To set the dose of a hand pump, the user slides a stop along its outer sleeve and clamps it with a knob. Radii are from the pump's axis, heights from the stop's middle.

- Inner sleeve: radius 19.2 mm. Its guide ring, radius 21.65 mm, lands on the stop 3 mm above the middle, with up to 30 N.
- Outer sleeve: bore radius 21.8 mm, slot 5.4 mm wide and 58.6 mm long. The stop travels 52.6 mm in it; an inner rim lies 2.2 mm below the slot.
- Pointer on the outside: opening 5.4 x 6.1 mm, outer face at radius 26.6 mm. It locks in teeth at about radius 24.2 mm.
- Knob: thread 5x1.25 mm, 11.1 mm deep, pressing on the pointer with 150 N.
- It must slide easily by hand when unloaded.
- Dry; 15 to 40 °C; 15,000 needed yearly.

The stop slides on plastic sleeves without grease and carries a thread that is used at every change of dose. Acetal suits both, and one moulding combines block, key and stud.

The block is a curved piece 13 mm wide and 2.4 mm thick. It lies on the outer sleeve's bore and clears the inner sleeve by 0.2 mm. Its key is 6 mm high, so the 58.6 mm slot leaves 52.6 mm of travel.

The guide ring presses on it nearly 4 mm inside the teeth that hold it, which tips its lower edge outward. A keel 2 mm deep makes the bearing face 8 mm high against that, and still clears the rim by 0.2 mm.

The key is 5.1 mm wide, with 0.3 mm of play in the slot. It ends at 26.1 mm, 0.5 mm short of the pointer's face, so the knob clamps the pointer. The stud gives the knob 10 mm of thread.

The part in CadQuery (millimetres):

```python
"""Volume stop."""

import cadquery as cq

PLAY = 0.3
FIT = 0.1
INNER_D = 38.4
OUTER_BORE = 43.6
STOP_H = 6
STOP_W = 13
KEEL_H = 2
STUD_D = 5
STUD_END = 36.6
KEY_END = 26.1
STOP_R = OUTER_BORE / 2
SLOT_W = 5.4


h, keel = STOP_H / 2, SLOT_W / 2 + 1.3
ring = cq.Workplane("XY").circle(STOP_R).circle(INNER_D / 2 + 2 * FIT).extrude(STOP_H, both=True)
guide = (  # a keel lengthens the guide
    cq.Workplane("YZ")
    .polyline([(0, h), (STOP_W / 2, h), (STOP_W / 2, -h), (keel + 1, -h), (keel, -h - KEEL_H), (0, -h - KEEL_H)])
    .mirrorY()
    .extrude(STOP_R + 1)
)
key = cq.Workplane("XY", origin=(STOP_R - 1, 0, 0)).box(
    KEY_END - STOP_R + 1, SLOT_W - PLAY, STOP_H, centered=(False, True, True)
)
stud = (
    cq.Workplane("YZ", origin=(STOP_R, 0, 0))
    .circle(STUD_D / 2)
    .extrude(STUD_END - STOP_R)
    .faces(">X")
    .chamfer(0.5)
)
bore = (
    cq.Workplane("XY")
    .polyline([(STOP_R - 4, 0), (STOP_R - 4, 1.1), (KEY_END - 2, 0.9), (KEY_END - 2, 0)])
    .close()
    .revolve(360, (0, 0, 0), (1, 0, 0))
)

result = ring.intersect(guide).union(key).union(stud).cut(bore)
```
